This fixed deck carries the hip servo of a small desktop robot arm and the turntable above it; 300 are needed a year, for dry classrooms. Measured from the hip axis, the servo's case, 22.8 × 12.2 mm, comes up through the deck centred at (5.3, 0), with its ears against the underside and two M3 collar screws at (5.3, ±9.75) whose far ends are shut inside the turntable. Five M3 screws from the foot arrive on a 63 mm circle, one of them at −90°, and four M3 screws with nuts below hold guide bushes at 25.5 mm radius, 36° to either side of the x axis at both ends. Button heads of 5.7 mm and their key must pass at (±9.5, ±17.5), while a turning ring of 73 mm outside diameter presses on the rim with up to 4 N, through a 72 mm acetal slip disc, 0.5 mm thick, that lies on the deck, and the servo reacts with up to 0.18 N m.

The deck must locate the servo, stand on the foot and back up the ring right out to its rim. A 73 mm disc of 3 mm acrylic does this. It is laser-cut, so every hole is placed in one set-up.

The window is 23.2 × 12.3 mm. Its long sides, 0.1 mm wider apart than the case, take the torque: 0.18 N m over 22.8 mm is about 8 N at each end.

The two collar holes are drilled out and tapped M3, because no nut can be held inside the closed turntable. The five foot holes are tapped too, and 3.5 mm of acrylic remains outside them.

The guide screws have nuts, so their holes are plain, at 3.2 mm. Four 8 mm holes let the button heads and the key through.

The part in FreeCAD (millimetres):

```python
"""Servo deck."""

from math import cos, radians, sin

import FreeCAD as App
import Part
from FreeCAD import Vector

T = 3  # cast acrylic sheet, picked to measure 2.9 to 3.05
CLEAR_D = 3.2  # M3 passes
TAPPED_D = 3  # M3, drilled out of a cut pilot hole and tapped
SERVO_L = 22.8
SERVO_NOSE = 6.1  # from the output axis to the end where the lead leaves
SERVO_MID = SERVO_NOSE - SERVO_L / 2
SPLINE_TOP = 12
WINDOW = (23.2, 12.3)
COLLAR_SCREW_PITCH = 19.5
STANDOFFS = 5
STANDOFF_PCD = 63
DISC_D = 73
ACCESS_D = 8  # the uprights' screws and their key come up through the deck
GUIDE_PCD = 51
GUIDE_ANGLE = 36  # to either side of the deck's long axis, clear of the standoffs
T_SLOT_X = 9.5
ARM_GAP = 14  # between the upper-arm plates
SERVO_Y = ARM_GAP / 2 + SPLINE_TOP  # outer face of the uprights and of the servo carrier


def polar(r, angle):
    return Vector(r * cos(radians(angle)), r * sin(radians(angle)), 0)


def holes(d, *places):
    """Round holes through the sheet."""
    return [Part.makeCylinder(d / 2, T, Vector(*place)) for place in places]


def circle_of(count, pcd, first=0):
    return [polar(pcd / 2, first + 360 / count * k) for k in range(count)]


def servo_seat(x, y, hole_d=TAPPED_D):
    """Window for an SG90 case, and the two holes for its collar's screws."""
    length, width = WINDOW
    window = Part.makeBox(length, width, T, Vector(x - length / 2, y - width / 2, 0))
    return [window] + holes(
        hole_d, (x, y - COLLAR_SCREW_PITCH / 2, 0), (x, y + COLLAR_SCREW_PITCH / 2, 0)
    )


T_SCREW_PLACES = [(i * T_SLOT_X, j * (SERVO_Y - T / 2), 0) for j in (-1, 1) for i in (-1, 1)]
DECK_STANDOFFS = circle_of(STANDOFFS, STANDOFF_PCD, -90)
GUIDE_PLACES = [polar(GUIDE_PCD / 2, end + side * GUIDE_ANGLE) for end in (0, 180) for side in (-1, 1)]

deck = Part.makeCylinder(DISC_D / 2, T)
deck = deck.cut(
    servo_seat(-SERVO_MID, 0)
    + holes(TAPPED_D, *DECK_STANDOFFS)
    + holes(CLEAR_D, *GUIDE_PLACES)
    + holes(ACCESS_D, *T_SCREW_PLACES)
)

result = deck
Part.show(result)
```
